- Closes the top of a robot's lifting column and carries the arm.
- Datum: the column's top face, on its axis; mm.
- Column: 304 stainless tube, 85 outside, bored to 82 for a depth of 14. The joint must be permanent and clean.
- Arm seat on the top face: a 42 mm spigot, 2 long; six M5 bolts on a 62 circle, reaching 12 deep.
- Bearing 30 x 42 x 7 below that spigot; it steadies an inner shaft of 30 mm against a belt pull of about 200 N.
- Air is drawn down from the arm through six 8 mm holes on the same circle, midway between the bolts.
- From the arm: 15 N m tipping, 9 N m torque.
- Cleanroom air; 300 a year.

Welding gives a permanent joint without adhesive, so the head is 304 like the tube, turned from hollow bar to a close plug of 81.94 mm. It is 14 mm thick and fills the tube's seat.

One 42 mm bore, 9.5 mm deep, holds the bearing and centres the arm: 7 mm of bearing, 0.5 mm of gap and 2 mm of spigot. Arm and inner shaft thus share one register. Below it the bore narrows to 39 mm, which leaves a ledge under the outer ring and room round the shaft.

The six M5 threads go right through. On their 62 mm circle they have about 7.5 mm of metal on either side, and the air holes between them 6 mm. Tipping adds only 2 x 15 / (6 x 0.031) = 161 N to the worst bolt.

Welding pulls the ring out of true, so arm seat and bearing bore keep stock until afterwards, and are then turned true to the column.

CAD program (build123d, mm):

```python
"""Column head. Heights run up from its underside, which lies 14 below the column's top face."""

import math
from build123d import *

UP = (0, 0, 1)
RIGHT = (1, 0, 0)
BOND = 0.06
LEAD_IN = 0.4


def polar(r, degrees, centre=(0, 0)):
    return centre[0] + r * math.cos(math.radians(degrees)), centre[1] + r * math.sin(math.radians(degrees))


def circle_of(d, count, start=0, centre=(0, 0)):
    return [polar(d / 2, start + 360 * k / count, centre) for k in range(count)]


COLUMN_SEAT = 82
HEAD_T, ARM_BOLT_CIRCLE = 14, 62
ARM_BOLTS = circle_of(ARM_BOLT_CIRCLE, 6)
AIR_HOLE, AIR_HOLES = 8, circle_of(ARM_BOLT_CIRCLE, 6, 30)  # the fan draws the arm's air down the column
SUPPORT_BEARING, SUPPORT_DEPTH = (30, 42, 7), 9.5
LOW = (Align.CENTER, Align.CENTER, Align.MIN)
CUT = Mode.SUBTRACT


def facing(point, way):
    """A place whose z axis looks along way."""
    return Location(Plane(origin=point, x_dir=RIGHT if abs(way[2]) == 1 else Vector(UP).cross(Vector(way)), z_dir=way))


def on_z(points, z, way=UP, about=(0, 0)):
    return [facing((x + about[0], y + about[1], z), way) for x, y in points]


def disc(d, z0, z1, at=((0, 0),), mode=Mode.ADD):
    with Locations(*on_z(at, z0)):
        Cylinder(d / 2, z1 - z0, align=LOW, mode=mode)


def bore(d, z0, z1, at=((0, 0),)):
    disc(d, z0, z1, at, CUT)


def break_rims(part, rims, size=LEAD_IN, about=(0, 0)):
    """Chamfers the round edges about an upright axis that are given as (diameter, height)."""
    rounds = part.edges().filter_by(GeomType.CIRCLE)
    chamfer([e for e in rounds for d, z in rims if abs(2 * e.radius - d) < 0.15 and (e.arc_center - Vector(*about, z)).length < 0.01], size)


def ring(outer, inner, height):
    with BuildPart() as piece:
        disc(outer, 0, height)
        bore(inner, 0, height)
    return piece.part


with BuildPart() as head:
    add(ring(COLUMN_SEAT - BOND, SUPPORT_BEARING[1] - 3, HEAD_T))
    bore(SUPPORT_BEARING[1], HEAD_T - SUPPORT_DEPTH, HEAD_T)
    break_rims(head, [(SUPPORT_BEARING[1], HEAD_T)])
    break_rims(head, [(COLUMN_SEAT, 0)], LEAD_IN / 2)
    bore(5, 0, HEAD_T, ARM_BOLTS)
    bore(AIR_HOLE, 0, HEAD_T, AIR_HOLES)

result = head.part
```
